- Carries a motor controller inside a sealed aluminium beam and leads its heat, up to about 15 W, into the beam's wall.
- Datum: the board's centre, x along the beam, y across it.
- Board: 100 x 76 mm, 1.6 mm thick, four M3 screws at x ±45, y ±33 mm. Plug pins stand out up to 2.5 mm beneath it, near its short ends.
- Hot transistors cover 30 x 40 mm centred on x -12, y -13 mm. A thermal pad, 1 mm free and 3 W/mK, goes under them and should be squeezed by a fifth.
- Beam wall: flat, 4 mm thick, with four 4.5 mm holes at x ±35, y ±44 mm. M4 x 10 screws come from outside, each over a 1 mm seal.
- Room: x from -91 to +59 mm, y ±56 mm.
- The robot shakes on rough ground. 12 a year.

Heat has to cross from a small hot patch to a wide wall, while the rest of the board stays clear of metal. That calls for three heights on one plate, milled from 6061.

The base is 104 x 100 mm and lies flat on the wall. It is 5 mm thick because an M4 x 10 screw, less 1 mm of seal and 4 mm of wall, has 5 mm left: it fills the thread and doesn't stand out under the board.

Four 8 mm bosses lift the board 3 mm, which clears the pins. Under the transistors a 30 x 40 mm land rises 2.2 mm, which leaves a gap of 0.8 mm. Filled at 3 W/mK, its resistance is 0.0008 / (3 x 0.0012) = 0.22 K/W, or about 3 K at 15 W.

A two-part gap filler of 3 W/mK fills that gap, and replaces the brief's pad in the parts list too. A pad wouldn't be squeezed by a fifth: even a soft one needs about 30 N for that (25 kPa on 1200 mm2), and the board is held only at its corners. Taken as a beam of 90 mm, it would bow 30 x 90^3 / (48 x 22000 x 26) = 0.8 mm under 30 N, so it gives way before a pad does: the pad would stay near 0.96 mm, at 0.27 K/W or 4 K.

The gap holds 30 x 40 x 0.8 = 960 mm3, so a little over 1 ml of filler is spread on the land. The board is screwed down slowly while the filler is wet, so that the surplus flows out and the board lies flat on its bosses. The plate then lies level until the filler has set, and only after that goes into the beam. A board that is taken off needs fresh filler.

The board's screws and the wall's screws lie on different lines, so neither thread meets the other.

CAD program (FreeCAD, mm):

```python
"""Controller plate."""

import FreeCAD as App
import Part
from FreeCAD import Vector

DRIVER_HOLES = [(x, y) for x in (-45, 45) for y in (-33, 33)]
SINK_L, SINK_W, SINK_T, SINK_RISE, SINK_BOSS = 104, 100, 5, 3, 8
SINK_HOLES = [(x, y) for x in (-35, 35) for y in (-44, 44)]
LAND_AT, LAND_L, LAND_W, FILLER_T = (-12, -13), 30, 40, 0.8  # two-part gap filler, which sets in place
LAND_Z = SINK_T + SINK_RISE - FILLER_T


def rounded_box(length, width, height, radius, at=(0, 0)):
    """A box centred on a point in XY, with its upright edges rounded."""
    box = Part.makeBox(length, width, height, Vector(at[0] - length / 2, at[1] - width / 2, 0))
    return box.makeFillet(radius, [e for e in box.Edges if e.BoundBox.ZLength > height / 2])


plate = rounded_box(SINK_L, SINK_W, SINK_T, 5)
bosses = [Part.makeCylinder(SINK_BOSS / 2, SINK_T + SINK_RISE, Vector(x, y, 0)) for x, y in DRIVER_HOLES]
# the land under the transistors leaves a gap of 0.8 mm beneath the board, for the filler
land = rounded_box(LAND_L, LAND_W, LAND_Z, 3, LAND_AT)
plate = plate.multiFuse(bosses + [land]).removeSplitter()

holes = [Part.makeCylinder(1.5, SINK_T + SINK_RISE + 2, Vector(x, y, -1)) for x, y in DRIVER_HOLES]
holes += [Part.makeCylinder(2, SINK_T + 2, Vector(x, y, -1)) for x, y in SINK_HOLES]
plate = plate.cut(holes)

result = plate
Part.show(result)
```
